Design a stub axle that carries one driven wheel of a rail carriage. The wheel wears and must come off without disturbing the bearings.

Count from the wheel-side face of the bearing pair, plus away from the wheel. Two 6002 bearings with 15 mm bore fill 0 to 18 mm. A spacer ring follows to 21, then a sprocket of 15 mm bore to 33. The wheel's bore, also 15 mm, runs from -13 to -2 mm. Wheel and sprocket have keyways for 5 x 5 x 10 mm keys and are each held by a washer and an M6 screw.

The tube touches the wheel 19.7 mm below the axis, at -13 mm. There it pushes up with 230 N and outward with 350 N. Torque reaches 1.4 N m, at 720 rpm. The house is damp. Four to a carriage: 1,200 a year.

To free the wheel without touching the bearings, the axle has a collar between them, 19 mm across and 2 mm wide. One screw in the nose clamps the wheel against its one side. The screw at the other end clamps sprocket, spacer and inner rings against its other side.

Both ends stop 0.5 mm short of the parts they carry, so the washers press on the wheel and sprocket and not on the axle. The axle is thus 45 mm long.

It is turned from C45 and zinc plated against the damp; the sizes hold after plating. The bearing journal is ground to 15.01 mm for a light press, and the two seats are 14.96 mm, so wheel and sprocket slide on by hand. The keyways are 3 mm deep, and the wheel's runs out at the nose.

Bending at the collar is 350 x 19.7 - 230 x 11 = 4.4 N m. Even counted as a 12 mm round with a 6 mm bore, to allow for keyway and screw hole, that gives only 27 MPa. The bearings' bore sets the size, not strength.

CAD program (CadQuery, mm):

```python
"""Drive axle. The wheel slides on to the nose, where one screw clamps it to the collar: it is changed with the bearings left in.

z runs along the axle, away from the wheel; the wheel-side face of the bearing pair is at z = 29."""

import cadquery as cq

HUB_SEAT = 16
HUB_END = 27
SHAFT_D = 15
HEAD_D = 19
HEAD_L = 2
SPACER_W = 3
END_TAP = 12
END_SHORT = 0.5
SLIP = 0.04
BEARING_W = 9
JOURNAL_FIT = 0.01
KEY_W = 5
KEY_L = 10
KEY_DEPTH = 3
SPROCKET_W = 12
BEARING_Y = HUB_END + HEAD_L
LIP_Y = BEARING_Y + 2 * BEARING_W
SPROCKET_Y = LIP_Y + SPACER_W
BREAK = 0.5  # lead-in chamfer

JOURNAL_D = SHAFT_D + JOURNAL_FIT


def tapped_tip(end):
    """Corners from a hub's seat to the M6 hole in a shaft's end."""
    seat = (SHAFT_D - SLIP) / 2
    return [(seat, end - BREAK), (seat - BREAK, end), (3, end), (3, end - END_TAP), (2.5, end - END_TAP), (2.5, end - END_TAP - 4), (0, end - END_TAP - 5.5)]


def shaft_end(end, journal_end):
    """Corners from a bearing journal over the sprocket seat to a shaft's end."""
    return [(JOURNAL_D / 2, journal_end), ((SHAFT_D - SLIP) / 2, journal_end + 1), *tapped_tip(end)]


def keyway(middle, length):
    """Pocket for a parallel key, toward +x."""
    return (
        cq.Workplane("YZ", origin=(SHAFT_D / 2 - KEY_DEPTH, 0, middle))
        .slot2D(length, KEY_W, 90)
        .extrude(KEY_DEPTH + 1)
    )


WHEEL_KEY_Y = (HUB_SEAT + HUB_END) / 2
SPROCKET_KEY_Y = SPROCKET_Y + KEY_L / 2 + END_SHORT
DRIVE_AXLE_NOSE, DRIVE_AXLE_END = HUB_SEAT + END_SHORT, SPROCKET_Y + SPROCKET_W - END_SHORT

nose = [(r, -z) for r, z in reversed(tapped_tip(-DRIVE_AXLE_NOSE))]
collar = [((SHAFT_D - SLIP) / 2, HUB_END), (HEAD_D / 2, HUB_END), (HEAD_D / 2, BEARING_Y), (JOURNAL_D / 2, BEARING_Y)]
axle = (
    cq.Workplane("XZ")
    .polyline([*nose, *collar, *shaft_end(DRIVE_AXLE_END, LIP_Y)])
    .close()
    .revolve(360, (0, 0, 0), (0, 1, 0))
    .cut(keyway(WHEEL_KEY_Y - KEY_W / 2, KEY_L + KEY_W))  # the wheel's keyway runs out at the nose
    .cut(keyway(SPROCKET_KEY_Y, KEY_L))
)

result = axle
```
